The customer's load bolts to this part, which also clamps the inner ring of the motor's bearing to the hub. Datum: the bearing's upper face, heights upward, radii from the axis.

- Bearing inner ring: 60 mm bore; shoulder on it no wider than 68 mm; may be 0.1 mm narrow.
- Hub top at −3 mm, with six M4 threads 7 mm deep on radius 25 mm at 30°, 90° and so on. A 3 mm dowel stands 4 mm out of it at radius 19.5 mm, 15°.
- Load: flat face at +10 mm, spigot 32 mm and up to 6.5 mm long, six M5 on radius 25 mm from 0°, whose screws reach in 12 mm at most.
- A fixed cover of 31 mm diameter lies within, from −1 to 0 mm.
- A fixed ring of 71 mm bore surrounds it from +1.5 to +8 mm; nothing 1 mm thick or more may get in (IP40).
- Loads: 9.8 N m torque, 1,760 N axial either way, 20 N m tilt.
- Dry indoor air; 400 a year.

Clamp force has to reach the bearing, not the hub. The ring therefore bears on the bearing's face out to 68 mm, and its pilot of 59.98 mm stops 0.5 mm above the hub, more than the bearing's 0.1 mm.

Six M4 screws hold it. Pulled by 1,760 N and tilted by 20 N m, the worst sees 293 + 267 = 560 N, or 64 MPa before preload. Counterbores 6.5 mm deep sink the heads below the face and leave 6 mm of steel beneath. The M5 holes lie between them and run through, 12.5 mm, so C45 gives the customer ample thread. The hub lies only 0.5 mm beneath: a screw that reaches in 13 mm strikes it and jacks the ring off the bearing, against the M4 screws, hence the limit of 12 mm.

The 32 mm bore takes the spigot and clears the fixed cover by 0.5 mm. The outside, 70 mm, leaves the same narrow gap to the fixed ring. Both gaps stop a 1 mm wire, as IP40 asks, but not fine dust. A 3.02 mm hole fits the dowel.

Everything that must run true is round, so it is turned, with pilot, clamping face and bore in one chucking. Nickel guards the bare face.

CAD program (FreeCAD, mm):

```python
"""Output ring. Heights count from the motor's back; the bearing's upper face, the brief's datum, lies at z = 107."""

import math
import FreeCAD as App
import Part
from FreeCAD import Vector

EDGE, FINE_EDGE = 0.5, 0.3  # broken edges and lead-ins
SLIP = 0.02  # play of a located spigot
CLAMP_GAP = 0.5  # under each clamp ring, as the bearing's catalogue asks: its rings may be 0.1 narrow
CLEAR = {2.5: 2.9, 3: 3.4, 4: 4.5, 6: 6.6}
HEAD_BORE = {2.5: 5.2, 3: 6.2, 4: 7.5}
DOWEL_SLIP = 3.02
BEARING_BORE = 60
BEARING_W = 13
BEARING_Z = 94
BEARING_TOP_Z = BEARING_Z + BEARING_W
INNER_SHOULDER_D = 68
HUB_Z = 104
LIP = 1
OUTPUT_D, OUTPUT_BORE, OUTPUT_Z = 70, 32, 117  # pilot bore H7, for a spigot up to 6.5 long
OUTPUT_R, OUTPUT_COUNT, OUTPUT_SINK = 25, 6, 6.5  # six M5 for the load, drilled through, for screws that reach in 12 at most; six M4 between them
OUTPUT_SCREW_AT = 180 / OUTPUT_COUNT
HUB_DOWEL = (19.5, 15)


def polar(radius, angle):
    return radius * math.cos(math.radians(angle)), radius * math.sin(math.radians(angle))


def bolt_circle(radius, count, start=0):
    return [polar(radius, start + 360 * k / count) for k in range(count)]


LOAD_HOLES = bolt_circle(OUTPUT_R, OUTPUT_COUNT)
OUTPUT_SCREWS = bolt_circle(OUTPUT_R, OUTPUT_COUNT, OUTPUT_SCREW_AT)


def chamfered(corners):
    """(diameter, z) points of a turned outline; a third number on a corner is its chamfer."""
    points = []
    for k, (d, z, *size) in enumerate(corners):
        if not size:
            points.append((d, z))
            continue
        for d1, z1, *_ in (corners[k - 1], corners[(k + 1) % len(corners)]):
            share = size[0] / math.hypot((d1 - d) / 2, z1 - z)
            points.append((d + (d1 - d) * share, z + (z1 - z) * share))
    return points


def half_section(*corners):
    points = [Vector(d / 2, 0, z) for d, z in chamfered(corners)]
    return Part.Face(Part.makePolygon(points + points[:1]))


foot = HUB_Z + CLAMP_GAP


def through_hole(x, y, diameter):
    return Part.makeCylinder(diameter / 2, OUTPUT_Z - foot + 2, Vector(x, y, foot - 1))


ring = half_section(
    (OUTPUT_BORE, foot, EDGE), (BEARING_BORE - SLIP, foot, FINE_EDGE), (BEARING_BORE - SLIP, BEARING_TOP_Z), (INNER_SHOULDER_D, BEARING_TOP_Z),
    (OUTPUT_D, BEARING_TOP_Z + LIP), (OUTPUT_D, OUTPUT_Z, EDGE), (OUTPUT_BORE, OUTPUT_Z, EDGE)
).revolve(Vector(0, 0, 0), Vector(0, 0, 1), 360)

holes = []
for x, y in OUTPUT_SCREWS:
    holes.append(through_hole(x, y, CLEAR[4]))
    holes.append(Part.makeCylinder(HEAD_BORE[4] / 2, OUTPUT_SINK + 1, Vector(x, y, OUTPUT_Z - OUTPUT_SINK)))
for x, y in LOAD_HOLES:
    holes.append(through_hole(x, y, 5))
holes.append(through_hole(*polar(*HUB_DOWEL), DOWEL_SLIP))

result = ring.cut(holes).removeSplitter()
Part.show(result)
```
